Inside the door of a locked cabinet we need the part that the latch's bolt holds. Datum: the bolt's axis at the latch's top face.

The bolt is 10 x 10 mm and rises 10 mm. The side toward the door is a ramp, so that a closing door pushes the bolt down. The door panel's inner face is 25 mm in front of the axis. It has two M4 threads straight ahead of the bolt, 18 and 31 mm up. The latch's case reaches 14 mm from the axis to front and rear, and nothing may touch its top. Slots in its flange let the latch be set 1.5 mm to front or rear.

When somebody forces the locked door, it pulls with 295 N at the bolt. The shut door should not rattle, yet it must latch although it swings in on an arc. Disinfectant gets everywhere. 100 a year.

The bolt comes up from below and the door panel stands upright, so an angle joins them: one leg on the panel, one tongue over the latch. It is laser cut from 3 mm 304 and bent once, 22 mm wide.

The tongue runs 2 mm above the latch's case and ends 10 mm behind the bolt's axis. Its rear end meets the ramp first and presses the bolt down. The bolt then rises through a 12.3 x 13 mm window. On the holding side the gap is only 0.3 mm, against rattle. Bend and hinges together can vary by more, so the latch is set in its slots to suit each door. Toward the door it is 2 mm and at the sides 1.5 mm, for the arc.

Behind the window 4.7 mm of steel take the pull. The weakest place is the upright leg at its lower screw hole. There 295 N x 14.5 mm = 4.3 N m bends 17.5 mm of 3 mm sheet, less its broken edges, to 166 MPa, under the 205 MPa at which 304 yields.

The tongue stands 35 mm out of the open door, where people load and wipe. With square corners and sharp edges it could cut a hand, so its two free corners are rounded to 3 mm and all cut edges are broken by 0.3 mm.

The model, in build123d:

```python
"""Striker. The latch's bolt rises through its window.
x points to the rear, away from the door, and z up. The bolt's axis is at x = -291, y = 0; the latch's top face is at z = -2"""

from build123d import *

UP = (0, 0, 1)
AFT = (1, 0, 0)
CLEAR = {3: 3.4, 4: 4.5, 5: 5.5, 6: 6.6, 8: 9}  # ISO 273 clearance holes
DOOR_BACK = -316
LATCH_X = -291
STRIKER_Z, STRIKER_T, STRIKER_W, STRIKER_SCREW_ZS = 689, 3, 22, (705, 718)
STRIKER_R, EDGE_BREAK = 3, 0.3  # the tongue's free corners, and a chamfer on all cut edges: hands meet them when the door is open


def at(point, up=UP, across=None):
    """The place of a piece: its origin, its z axis, and its x axis if that matters."""
    return Location(Plane(point, x_dir=across, z_dir=up))


def rod(start, way, d, length, mode=Mode.ADD):
    """A cylinder from a point along a direction."""
    with Locations(at(start, way)):
        Cylinder(d / 2, length, align=(Align.CENTER, Align.CENTER, Align.MIN), mode=mode)


def bore(start, way, d, depth):
    rod(start, way, d, depth, Mode.SUBTRACT)


def window(x0, x1, y0, y1, radius, mode=Mode.SUBTRACT):
    """A rectangle with round corners in the open sketch."""
    with Locations(((x0 + x1) / 2, (y0 + y1) / 2)):
        RectangleRounded(abs(x1 - x0), abs(y1 - y0), radius, mode=mode)


def bent_section(corners, thickness, radius=None):
    """The section of sheet bent along a centre line; the inside radius is one thickness, unless it is given."""
    with BuildSketch() as section:
        with BuildLine():
            FilletPolyline(*corners, radius=(radius or thickness) + thickness / 2)
        trace(line_width=thickness)
    return section.sketch


def creases(shape):
    """The edges at which two faces meet at an angle."""
    faces = [(f, set(f.edges())) for f in shape.faces()]
    normals = [(e, [f.normal_at(e @ 0.5) for f, rim in faces if e in rim]) for e in shape.edges()]
    return [e for e, n in normals if len(n) == 2 and n[0].get_angle(n[1]) > 4]


t = STRIKER_T
with BuildPart() as striker:
    with BuildSketch(Plane.XZ):
        add(bent_section([(DOOR_BACK + t / 2, STRIKER_SCREW_ZS[1] + 7 - STRIKER_Z), (DOOR_BACK + t / 2, t / 2), (LATCH_X + 10, t / 2)], t))
    extrude(amount=STRIKER_W / 2, both=True)
    with BuildSketch():
        window(LATCH_X - 7, LATCH_X + 5.3, -6.5, 6.5, 1, Mode.ADD)
    extrude(amount=t, mode=Mode.SUBTRACT)
    for z in STRIKER_SCREW_ZS:
        bore((DOOR_BACK, 0, z - STRIKER_Z), AFT, CLEAR[4], t)
    fillet(striker.edges().filter_by(Axis.Z).group_by(Axis.X)[-1], STRIKER_R)
    chamfer(creases(striker.part), EDGE_BREAK)

result = striker.part
```
